A small air-cooled engine's exhaust bolts to the cylinder head, and comes apart once more ahead of the silencer. One design of flange is to serve all three pipe ends.

What it meets:
- a steel pipe, 32 mm outside and 28 mm inside, square to the joint
- the engine's port, 28 mm bore, with two M6 threads 54 mm apart, one each side of the port and 18 mm deep
- a soft copper gasket 1.5 mm thick, cut to the flange's own outline
- M6 flange bolts, whose heads are 14.2 mm across; a socket must reach them past the pipe

The joint sees red heat, road mud and the engine's shaking. The pipe pushes with about 170 N as it grows. 150 a year are wanted.

Three ends with the same bolts and bore need only a flat plate, so I cut it by laser from 6 mm S235, which welds readily to the pipe. Bore and bolt holes come in the same cut.

The bore is 28 mm, the same as the pipe's inside. The pipe butts against the face and is welded round its outside, so nothing stands in the gas. Two 6.6 mm holes lie 54 mm apart. From a bolt head's edge to the pipe there are 27 − 7.1 − 16 = 3.9 mm for the weld.

The outline is a diamond with rounded corners, about 77 × 51 mm. It puts metal round the bore and the bolts and little elsewhere, and keeps at least 7 mm beside each hole. The gasket has the same outline, so it supports the plate under the bolts and they don't bend it. Heat-resisting paint goes on after welding.

CAD program (CadQuery, mm):

```python
"""Exhaust flange."""

import cadquery as cq

CLEAR = {5: 5.5, 6: 6.6, 8: 9, 10: 11, 12: 13}  # clearance holes, ISO 273 medium, but fine for M12
PIPE_D = 32
PORT_PITCH = 54
FLANGE_T = 6

t = FLANGE_T

result = (
    cq.Workplane("XY")
    .polyline([(-46, 0), (0, -30), (46, 0), (0, 30)])
    .close()
    .extrude(t)
    .edges("|Z").edges("<X or >X").fillet(9)
    .edges("|Z").edges("<Y or >Y").fillet(22)
    .faces(">Z").workplane(origin=(0, 0, 0))
    .hole(PIPE_D - 4)
    .pushPoints([(s * PORT_PITCH / 2, 0) for s in (1, -1)])
    .hole(CLEAR[6])
)
```
